On each arm of a quadcopter, three motor leads lie side by side on the flat top and need protection from grass and propeller strikes.

- Leads: 1.3 mm thick, 1.4 mm apart, so 4.1 mm wide in all.
- Arm: flat, with the leads along its middle. Measured from the motor's axis, it is 5.9 mm wide at 15 mm and 7.2 mm wide at 50 mm. The cover may overhang its edges by up to 0.5 mm a side.
- The motor's rim is 10.8 mm from that axis and the frame's plates begin at 52 mm. The leads rise at both ends and need some free length there.
- One of the four carries a radio antenna of 1.5 g on its top, 28.3 mm from the motor's axis.
- It must come off by hand when an arm is changed, and leave no holes in the arm.
- Outdoors, −10 to 40 °C; 6,000 a year.

No holes and removal by hand point to peelable tape, and tape needs flat faces. That gives a hat section: a channel over the leads with a brim along each side.

The channel is 4.2 mm wide and 1.4 mm high inside, 0.1 mm more than the leads each way, so they stay in one flat row. With 0.6 mm walls the cover is 2 mm high. The brims bring it to 6.9 mm wide and give the tape 1.35 mm a side. At the end toward the motor, where the arm is 6.1 mm wide, they overhang by 0.4 mm, and I accept that so that the section stays constant.

A length of 24 mm leaves about 9 mm free at each end, where the leads rise. The flat top, 5.4 mm wide, seats the antenna.

At 6,000 a year a small injection mould pays. The section has no undercut, so it parts at the sole with a plain core for the channel. PA6 is tough enough in thin walls.

The model, in CadQuery:

```python
"""Lead cover. A hat section over the motor's leads. Its brims carry peelable transfer tape.
x runs along the arm. The origin is at the middle of the sole, 31.5 mm from the motor's axis."""

import cadquery as cq

COVER_L = 24
COVER_W = 5.4
COVER_BRIM = 6.9
COVER_H = 2
COVER_WALL = 0.6

ON_SOLE = (True, True, False)

brim = cq.Workplane("XY").box(COVER_L, COVER_BRIM, COVER_WALL, centered=ON_SOLE)
channel = cq.Workplane("XY").box(
    COVER_L, COVER_W - 2 * COVER_WALL, COVER_H - COVER_WALL, centered=ON_SOLE
)

cover = (
    cq.Workplane("XY")
    .box(COVER_L, COVER_W, COVER_H, centered=ON_SOLE)
    .union(brim)
    .cut(channel)
)

result = cover
```
